This part closes the underside of a bait boat's port keel round the propeller, lets water in and leads the jet out astern. Datum: ground under the shaft; x outboard, y forward from the boat's stern, z up, in mm.

- Shaft axis z 40; propeller 44 diameter, y 54 to 64.
- The hull ends at z 40 and at a bulkhead at y 151. Its sides there are at x -39 and +36, closing to -37 and +34 at z 1. Its transom starts at y 40, leans 7° aft and is turned 4.5° toward the centre line.
- Above z 40 the hull has a half tunnel of 24.5 radius about the shaft, from the bulkhead out through the transom. A skeg 19 wide hangs in it round the shaft, from y 95 to the bulkhead, and reaches down to z 30.5.
- Hull screw pilots for 2.9 mm screws: x -32.5 and +29.5, y 54 and 143, facing down.
- Outlet grille: 56 wide, in a plane from y 34, leaning 11° aft and turned 4.5° toward the centre line. Its 1.7 mm screws are at (0, 66.7), (±26, 40.7), (±24.6, 3.2) up that plane.

A 12 mm test finger must stay out. Weed and gravel are normal. 6,000 a year.

Water must enter freely while fingers and weed stay out, and the cover must come off to reach the propeller.

I continue the keel's own shape in 3 mm ABS, injection moulded, with 0.15 mm of gap at the level seam. Each side has two rows of seven slots, 7 x 10 mm, and the sole has fourteen of 18 x 6 mm. Together they open about 3,400 mm², over twice the propeller's 1,520 mm² disc, so some may clog.

The outlet is an arched nozzle of 24 mm inner radius. Its wall is 4.5 mm thick, to take the grille's small screws. These holes follow the leaning face, so they are drilled in a jig; three slides form the other openings across the pull.

Four wells in the sole let the screws sit 3 mm below the seam, with their heads clear of the ground.

The part in build123d (millimetres):

```python
"""Port intake cover. Here x runs to starboard from the boat's centre line, so the port shaft is at x -184; y and z are the brief's.
The cover is drawn for starboard and mirrored at the end."""

import math
from functools import cache
from build123d import *

WALL = 3  # the same as the hull's
DRAFT = 1
CLEAR = 3.2
HEAD_ROOM = 6.2
KEEL_X, KEEL_TOP = 184, 136
OUTER_KEEL = [(170, 140, 225, 147, 218, 1, 12), (300, 140, 224, 145, 216, 0, 12), (390, 140, 220, 146, 206, 5, 12), (450, 140, 213, 147, 193, 20, 12),
              (500, 138, 201, 146, 178, 48, 11), (540, 134, 182, 140, 166, 85, 9), (565, 130, 162, 134, 157, 120, 8)]  # bow
TRANSOM_Y = 40
TRANSOM_RAKE = 7
TRANSOM_YAW = 4.5
TRANSOM_R = 8
SHAFT_Z = 40
BULKHEAD_Y = 151
COVER_SCREWS = [(KEEL_X + x, y) for x in (-32.5, 29.5) for y in (54, 143)]
COVER_GAP, NOZZLE_R, NOZZLE_T = 0.15, 28.5, 4.5
GRILLE_Y = 34
GRILLE_RAKE = 11
GRILLE_ARCH = 40.7
GRILLE_SCREWS = [(0, GRILLE_ARCH + 26), (-26, GRILLE_ARCH), (26, GRILLE_ARCH), (-24.6, 3.2), (24.6, 3.2)]
SLOT_Y, SLOT_PITCH, SLOT_W, SLOT_H, SLOT_ZS, SLOT_COUNT = 99, 10, 7, 10, (19, 31.5), 7


def tan(angle):
    return math.tan(math.radians(angle))


def level(z):
    return Plane.XY.offset(z)


def post(x, y, z0, z1, d, draft=DRAFT):
    """A round boss or core pin, d across at z0, that narrows toward z1."""
    way = Plane((x, y, z0), z_dir=(0, 0, z1 - z0))
    high = abs(z1 - z0)
    return Solid.make_cone(d / 2, d / 2 - high * tan(draft), high, way) if draft else Solid.make_cylinder(d / 2, high, way)


def rod(start, way, d, length):
    return Solid.make_cylinder(d / 2, length, Plane(start, z_dir=way))


def slab(x, y, wide, long, z0, z1, r=0, draft=DRAFT):
    """A pad, rib or pocket, wide x long at z0, that narrows toward z1."""
    with BuildPart() as pad:
        with BuildSketch(Plane((x, y, z0), x_dir=(1, 0, 0), z_dir=(0, 0, z1 - z0))):
            RectangleRounded(wide, long, r) if r else Rectangle(wide, long)
        extrude(amount=abs(z1 - z0), taper=draft)
    return pad.part


def faired(rows, at):
    """The row at this station, on curves through the given rows that never overshoot them."""
    rates = [[(v - u) / (b[0] - a[0]) for u, v in zip(a, b)] for a, b in zip(rows, rows[1:])]
    slopes = [rates[0], *([2 * p * q / (p + q) if p * q > 0 else 0 for p, q in zip(a, b)] for a, b in zip(rates, rates[1:])), rates[-1]]
    k = min(max(sum(row[0] <= at for row in rows) - 1, 0), len(rows) - 2)
    h = rows[k + 1][0] - rows[k][0]
    t = (at - rows[k][0]) / h
    return [(1 + 2 * t) * (1 - t) ** 2 * a + t * (1 - t) ** 2 * h * p + t * t * (3 - 2 * t) * b + t * t * (t - 1) * h * q
            for a, b, p, q in zip(rows[k], rows[k + 1], slopes[k], slopes[k + 1])]


def steps(first, last, count):
    return [first + (last - first) * k / count for k in range(count + 1)]


def drilled(blank, holes):
    with BuildPart() as piece:
        add(blank)
        add([rod(at - way, way, d, depth + 1) for at, way, d, depth in holes], mode=Mode.SUBTRACT)
    return piece.part


def transom(x, y, rake, yaw):
    """A raked plane through (x, y, 0); its z points aft and its y up."""
    turn = Rot(0, 0, -yaw) * Rot(90 + rake, 0, 0)
    return Plane(Pos(x, y, 0) * turn)


KEEL_TRANSOM = transom(KEEL_X, TRANSOM_Y, TRANSOM_RAKE, TRANSOM_YAW)


def outer_corners(y):
    _, in_top, out_top, in_low, out_low, z, r = faired(OUTER_KEEL, max(y, OUTER_KEEL[0][0]))
    return [(out_top, KEEL_TOP, 0), (out_low, z, r), (in_low, z, r), (in_top, KEEL_TOP, 0)]


def keel_section(corners_at, y, inset):
    """A keel's section with rounded corners; with an inset, that of its room, square to the skin."""
    corners = corners_at(y)
    here, ahead = ([Vector(x, z) for x, z, _ in row] for row in (corners, corners_at(y + 0.5)))
    sides = []
    for a, b, a2, b2 in zip(here, here[1:], ahead, ahead[1:]):
        along = (b - a).normalized()
        normal = Vector(along.Y, -along.X)
        sides.append((a + normal * inset * math.hypot(1, normal.dot(a2 + b2 - a - b)), along))
    lid = (Vector(0, KEEL_TOP + inset), Vector(1, 0))
    points = [p + u * ((q - p).cross(v).Z / u.cross(v).Z) for (p, u), (q, v) in zip([lid, *sides], [*sides, lid])]
    with BuildSketch(Plane.XZ.offset(-y)) as section:
        Polygon(*points, align=None)
        for point, (_, _, r), (_, u), (_, v) in zip(points[1:], corners[1:], sides, sides[1:]):
            fillet(section.vertices().sort_by_distance(point)[0], r + math.copysign(inset * 0.8, u.cross(v).Z))
    return section.sketch.face()


def keel(corners_at, rows, stern, inset):
    """A parallel run with a raked, rounded transom, and a lofted bow."""
    start, end = rows[0][0], rows[-1][0] - inset
    sections = [keel_section(corners_at, y, inset) for y in steps(start, end, 20)]
    run = Solid.extrude(sections[0], (0, -start, 0)).split(stern.offset(-inset), keep=Keep.BOTTOM)
    aft = min(run.faces(), key=lambda face: face.center().Y)
    run = run.fillet(TRANSOM_R - inset, [edge for edge in aft.edges() if edge.center().Z < KEEL_TOP - 1])
    return run.fuse(Solid.make_loft([section.outer_wire() for section in sections]))


@cache
def outer_keel(inset):
    return keel(outer_corners, OUTER_KEEL, KEEL_TRANSOM, inset)


def bulkhead(shift=0.0):
    """The wall ahead of the propeller; z points forward."""
    return Plane((KEEL_X, BULKHEAD_Y + shift, SHAFT_Z), x_dir=(1, 0, 0), z_dir=(0, 1, tan(2)))


GRILLE_SEAT = transom(KEEL_X + 0.4, GRILLE_Y, GRILLE_RAKE, TRANSOM_YAW)


def arch(r, centre, foot, corner, plane=Plane.XY, lean=0):
    with BuildSketch(plane) as outline:
        low = r - (centre - foot) * tan(lean)
        with BuildLine():
            ThreePointArc((r, centre), (0, centre + r), (-r, centre))
            FilletPolyline((-r, centre), (-low, foot), (low, foot), (r, centre), radius=corner)
        make_face()
    return outline.sketch


def nozzle_bore():
    with BuildPart() as bore:
        extrude(arch(NOZZLE_R - NOZZLE_T, SHAFT_Z, NOZZLE_T + 0.3, 2.5, Plane((KEEL_X, 46, 0), (1, 0, 0), (0, -1, 0)), 0.7), 35, taper=-0.5)
    return bore.part


def intake_slots(side):
    """The two rows of slots in one side of the starboard cover."""
    with BuildPart() as slots:
        with BuildSketch(Plane((KEEL_X + side * 29, SLOT_Y, 0), (0, side, 0), (side, 0, 0))):
            with Locations(*[(0, z) for z in SLOT_ZS]), GridLocations(SLOT_PITCH, 0, SLOT_COUNT, 1):
                RectangleRounded(SLOT_W, SLOT_H, 1)
        extrude(amount=12, taper=-DRAFT)
    return slots.solids()


def cover_wells():
    return [post(x, y, SHAFT_Z - WALL, -1, HEAD_ROOM - 0.2, -0.5) for x, y in COVER_SCREWS]


@cache
def cover_moulding():
    top = SHAFT_Z - COVER_GAP
    with BuildPart() as nozzle:
        extrude(arch(NOZZLE_R, SHAFT_Z, 0, 3, Plane((KEEL_X, 50, 0), (1, 0, 0), (0, -1, 0)), 0.7), 40)
        split(bisect_by=GRILLE_SEAT, keep=Keep.BOTTOM)
        add(slab(KEEL_X, 40, 90, 90, top, 90, draft=0).split(KEEL_TRANSOM.offset(COVER_GAP), keep=Keep.BOTTOM), mode=Mode.SUBTRACT)
    with BuildPart() as room:
        add(outer_keel(WALL))
        add([slab(x + math.copysign(6, x - KEEL_X), y, 21.2, 9.2, SHAFT_Z + 1, 0, 4, -0.6) for x, y in COVER_SCREWS], mode=Mode.SUBTRACT)  # screw bosses
    with BuildPart() as cover:
        add(outer_keel(0))
        split(bisect_by=bulkhead(-2 * COVER_GAP), keep=Keep.BOTTOM)
        split(bisect_by=level(top), keep=Keep.BOTTOM)
        add([post(x, y, top - 1, SHAFT_Z, 7.6, 0) for x, y in COVER_SCREWS])
        add(nozzle.part)
        add([room.part, nozzle_bore()], mode=Mode.SUBTRACT)
        add([*intake_slots(-1), *intake_slots(1), *cover_wells(), *(post(x, y, SHAFT_Z - WALL - 1, SHAFT_Z + 1, CLEAR, 0) for x, y in COVER_SCREWS)], mode=Mode.SUBTRACT)
        with BuildSketch(level(6)):  # slots in the sole
            with Locations((KEEL_X, SLOT_Y)), GridLocations(21, SLOT_PITCH, 2, SLOT_COUNT):
                RectangleRounded(18, SLOT_W - 1, 1)
        extrude(amount=-7, taper=-DRAFT, mode=Mode.SUBTRACT)
    return cover.part


def cover_drilling():
    return [(GRILLE_SEAT.from_local_coords(place), -GRILLE_SEAT.z_dir, 1.3, 5) for place in GRILLE_SCREWS]


@cache
def make_starboard_cover():
    return drilled(cover_moulding(), cover_drilling())


result = mirror(make_starboard_cover(), Plane.YZ)
```
